Please design the moving half of a screw clamp: it lifts a wire against a fixed copper bar. Heights are from the bar's underside, on the screw axis.

The bar is 2.7 mm wide and 1.52 mm thick. It ends 3.7 mm past the axis on the wire side and widens 3.1 mm behind it. V-grooves cross its underside at 0.8 mm pitch, the nearest 0.4 mm off the axis. An M3 x 0.5 screw stands on the bar; its thread starts 1.2 mm above the tip.

Your part slides 3 mm in a plastic pocket 5.7 mm long and 4.55 mm wide, from -7.15 to +7.79 mm. A central post, 1.6 mm wide, rises to -4.65 mm. Open, it must pass a gauge 2.8 mm wide and 2.4 mm high. Closed, nothing over 0.6 mm may slip beneath it from the 2.85 mm wide entry, whose floor is at -3 mm.

Clamping force is 1,000 N. Six million a year, with no welding.

Gauge and pocket leave little for walls, so I fold a loop from 0.76 mm DC01 strip: 2.85 mm inside, 4.37 mm outside. It is stamped, folded, tapped, case-hardened and zinc-plated.

One thickness holds only 1.5 pitches of thread, so the roof has two leaves. Thread shear is then 1,000/(π x 3 x 1.52 x 0.875) = 80 MPa. The lower leaf's 2.5 mm tenon passes through a 2.9 mm mortise in the far wall, so it too closes round the screw, which ties the walls together. That wall keeps 1.9 mm², so half the load gives 263 MPa before bending: the weak spot, to be tested.

The M3 crests are wider than the loop's inside, so the tapping runs on down the walls. Four floor ribs meet the lands between the bar's grooves. A 2 mm wide tail at the wire end reaches 3 mm below the floor's top, equal to the travel, and leaves only about 0.4 mm open on each side.

The model, in build123d:

```python
"""Cage. A loop of strip, tapped through its lapped ends; its origin is on the floor.

That is on the screw axis, 3.15 below the bar's underside with the clamp open and 0.15 with it shut; x points to the wire.
BAR_Z, BAR_TOP and CAGE_Z are heights in the whole terminal block.
"""

from build123d import *

CORNER = 0.3
BAR_T = 1.52
BAR_Z = 18.5
BAR_BEND = 1.5
BAR_TOP = BAR_Z + BAR_T
TOOTH_PITCH = 0.8
TOOTH_H = 0.15
CAGE_T, CAGE_BEND, CAGE_L, CAGE_IN = 0.76, 0.38, 5.4, 2.85
CAGE_W, FOLD = CAGE_IN + 2 * CAGE_T, CAGE_BEND + CAGE_T
TRAVEL = 3  # open, the clamp passes gauge A3 of IEC 60947-1, 2.8 x 2.4
CAGE_Z = BAR_Z - TRAVEL - TOOTH_H  # top of its floor, clamp open
CAGE_H = BAR_TOP - CAGE_Z + 1  # inside; with any wire clamped, the screw's point is under the roof
LAP_GAP, LAP_SHORT = 0.45, 0.15  # between the leaves; from the lower leaf's shoulders to the far wall
ROOF = 2 * CAGE_T + LAP_GAP
TENON_W, MORTISE_W, MORTISE_H = 2.5, 2.9, 1
TAP_DEPTH = 5.6  # past the screw's thread with the clamp shut
FLOOR_END, FLOOR_RIBS, RIBS_AT = CAGE_L / 2 - FOLD, 4, -TOOTH_PITCH / 2
TAIL_W = 2  # the tail shuts the funnel as the cage rises
THREAD = 3


def strip(points, thickness, radius=BAR_BEND + BAR_T / 2):
    """Section of a strip along its middle line."""
    with BuildSketch() as section:
        with BuildLine():
            FilletPolyline(*points, radius=radius) if len(points) > 2 else Line(*points)
        trace(line_width=thickness)
    return section.face()


def serration(count, width):
    """V-shaped teeth across the wire, half above and half below z = 0."""
    with BuildPart() as teeth:
        with BuildSketch(Plane.XZ):
            with GridLocations(TOOTH_PITCH, 0, count, 1):
                RegularPolygon(TOOTH_H, 4)
        extrude(amount=width / 2, both=True)
    return teeth.part


x, y, radius = (CAGE_L - CAGE_T) / 2, (CAGE_IN + CAGE_T) / 2, CAGE_BEND + CAGE_T / 2
floor, lower, upper = -CAGE_T / 2, CAGE_H + CAGE_T / 2, CAGE_H + ROOF - CAGE_T / 2
shoulder = CAGE_IN / 2 - LAP_SHORT
loop = [(shoulder, lower), (-y, lower), (-y, floor), (y, floor), (y, upper), (-CAGE_W / 2, upper)]
ribs = Pos(RIBS_AT, 0) * serration(FLOOR_RIBS, TAIL_W)
with BuildPart() as cage:
    with BuildSketch(Plane.YZ):
        add(strip(loop, CAGE_T, radius))
    extrude(amount=CAGE_L / 2, both=True)

    # Mortise and tenon: both leaves close round the screw, which ties the walls together
    with BuildSketch(Plane.XZ.offset(-CAGE_W / 2)):
        with Locations((0, upper - radius)):
            RectangleRounded(MORTISE_W, MORTISE_H, CORNER, align=(Align.CENTER, Align.MAX))
    extrude(amount=CAGE_T, mode=Mode.SUBTRACT)
    with BuildSketch(Plane.XY.offset(CAGE_H)) as tenon:
        Rectangle(CAGE_L, shoulder, align=(Align.CENTER, Align.MIN))
        Rectangle(TENON_W, CAGE_W / 2, align=(Align.CENTER, Align.MIN))
        fillet(tenon.vertices().filter_by_position(Axis.X, -MORTISE_W / 2, MORTISE_W / 2), CORNER)
    extrude(amount=CAGE_T)

    # The floor is cut back, and its tail bent down
    with Locations((FLOOR_END, 0)):
        Box(FOLD, CAGE_W, 2 * CAGE_T, align=(Align.MIN, Align.CENTER, Align.CENTER), mode=Mode.SUBTRACT)
    with BuildSketch(Plane.XZ):
        add(strip([(0, floor), (x, floor), (x, -TRAVEL)], CAGE_T, radius))
    extrude(amount=TAIL_W / 2, both=True)

    # Cross ribs, coined up from below
    add(ribs)
    add(Pos(0, 0, -CAGE_T) * ribs, mode=Mode.SUBTRACT)

    # The thread's crests run on down both walls
    with Locations((0, 0, CAGE_H + ROOF)):
        Hole(THREAD / 2, TAP_DEPTH)

result = cage.part
```
